We need a folding propeller blade for a drone rotor that turns anticlockwise seen from above. Two blades make a propeller and three propellers an aircraft, so 1,200 a year.

- Each blade gives half of 53 N at 5,500 rpm. The motor has 1.45 N m for both.
- It swings on a 6 mm upright post, 23 mm from the rotor's axis, and spin pulls it straight.
- Between hub and top plate there is 5.8 mm of height; a washer takes 0.5 mm and a spring 0.8 mm.
- The hub's central block has a flat face 9 mm from the post's axis, and the blade must swing past it through 90° either way.
- The next rotor's axis is 566.5 mm away, so the tip must stay within 280 mm of its own.
- Blades are knocked and swapped often, and used in rain. They must match closely in weight.

At 1,200 a year, with weights that must match, injection moulding suits the blade. PA6 with 30% glass is stiff and stands knocks. It takes up some 2% of water from the air, about 0.5 g a blade, so a new blade doesn't match a used one: blades must be weighed and swapped in pairs.

The tip is at 266.5 mm, which leaves 33.5 mm to an equal neighbour. The blade is widest, about 55 mm, at 72 mm radius. Its angle falls from 14° there to 8° at the tip, where the air meets it faster. The section has 5% camber and a 0.8 mm trailing edge that the melt can fill.

A blade weighs about 23 g, centred near 111 mm. At 5,500 rpm (576 rad/s) it pulls 0.023 × 0.111 × 576² = 850 N. The eye is 17.6 mm wide and 4.5 mm thick with a 6.2 mm hole, so it sees some 17 MPa. Thrust also bends the thin shank, and the pull relieves part of that; a spin test must prove it. A blunt tang end at 50 mm radius would leave a step of about 1 mm with a sharp inner corner on the underside, which thrust stretches, and that corner would start a crack. Toward the trailing edge the step would be under 0.5 mm, too low to take a 1 mm radius. So the tang tapers at 7° on all sides from 42 mm radius and ends inside the blade at 60 mm. Its underside meets the blade's in a bend of about 13°, not in a step.

The gate is at the back of the eye. A 0.5 mm flat there leaves 0.7 mm to the hub's block, so a trimmed gate doesn't rub.

The model, in CadQuery:

```python
"""Blade CCW. The origin is on the post's axis, halfway up the eye; x runs out to the tip and z up. The radii in BLADE count from the rotor's axis."""

import math
import cadquery as cq

PROP_R = 533 / 2
PIVOT_X = 23
EYE_R = 8.8
EYE_T = 4.5
EYE_HOLE = 6.2
TANG_END, TANG_SLOPE = 60, 7  # it tapers out inside the blade, so that no step crosses the underside
GATE_FLAT = 0.5  # on the back of the eye, so that the trimmed gate passes the hub's block
TRAILING_T, CAMBER = 0.8, 0.05  # the camber, a share of the chord
BLADE = [(37, 7.5, -9.5, 0, 3, 0.5), (50, 10.5, -17, 11, 3.1, 0.8), (62, 14, -28, 14, 3.3, 1.6), (72, 16, -37, 14, 3.5, 2.2), (85, 15, -35, 14, 3.5, 2.4),
         (105, 13.5, -27, 13.5, 3.2, 2.6), (130, 12, -20, 12.5, 2.8, 2.6), (190, 9.5, -12, 10, 2, 2.4), (PROP_R, 8, -9.5, 8, 1.3, 2.1)]


def tan(angle):
    return math.tan(math.radians(angle))


def fair(rows, x):
    """The row at x, on curves through the given rows that never overshoot them."""
    rates = [[(v - u) / (b[0] - a[0]) for u, v in zip(a, b)] for a, b in zip(rows, rows[1:])]
    slopes = [rates[0], *([2 * p * q / (p + q) if p * q > 0 else 0 for p, q in zip(a, b)] for a, b in zip(rates, rates[1:])), rates[-1]]
    k = min(max(sum(row[0] <= x for row in rows) - 1, 0), len(rows) - 2)
    h = rows[k + 1][0] - rows[k][0]
    t = (x - rows[k][0]) / h
    return [(1 + 2 * t) * (1 - t) ** 2 * a + t * (1 - t) ** 2 * h * p + t * t * (3 - 2 * t) * b + t * t * (t - 1) * h * q
            for a, b, p, q in zip(rows[k], rows[k + 1], slopes[k], slopes[k + 1])]


def blade_rows():
    first = BLADE[0][0]
    return [fair(BLADE, first + (PROP_R - first) * i / 47) for i in range(48)]


def mean_line(lead, trail, angle, drop, s):
    """The middle of a section's thickness as (y, z), at a share s of the chord."""
    y = lead + s * (trail - lead)
    return y, y * tan(angle) - drop + 4 * CAMBER * (lead - trail) * s * (1 - s)


def aerofoil(r, lead, trail, angle, thick, drop):
    """A cambered section with a blunt trailing edge."""
    points = []
    for i in range(-8, 9):
        s = (1 - math.cos(i * math.pi / 8)) / 2
        half = 5 * thick * (0.2969 * s ** 0.5 - 0.126 * s - 0.3516 * s ** 2 + 0.2843 * s ** 3 - 0.1036 * s ** 4) + s * TRAILING_T / 2
        y, z = mean_line(lead, trail, angle, drop, s)
        points.append(cq.Vector(r - PIVOT_X, y, z + math.copysign(half, i)))
    return cq.Wire.assembleEdges([cq.Edge.makeSpline(points, parameters=list(range(17))), cq.Edge.makeLine(points[-1], points[0])])


def make_blade_ccw():
    end, slope = TANG_END - PIVOT_X, tan(TANG_SLOPE)
    knee = end - EYE_T / 2 / slope  # where the taper begins
    back = GATE_FLAT - EYE_R
    side = (  # the taper in side view
        cq.Workplane("XZ")
        .polyline([(end, 0), (back, (end - back) * slope), (back, -(end - back) * slope)])
        .close()
        .extrude(2 * EYE_R, both=True)
    )
    return (
        cq.Workplane("XY")
        .moveTo(0, -EYE_R)
        .lineTo(knee, -EYE_R)
        .lineTo(knee + EYE_R / slope, 0)
        .lineTo(knee, EYE_R)
        .lineTo(0, EYE_R)
        .threePointArc((-EYE_R, 0), (0, -EYE_R))
        .close()
        .moveTo(0, 0)
        .circle(EYE_HOLE / 2)
        .extrude(EYE_T / 2, both=True)
        .intersect(side)
        .union(cq.Workplane(obj=cq.Solid.makeLoft([aerofoil(*row) for row in blade_rows()])))
    )


result = make_blade_ccw()
```
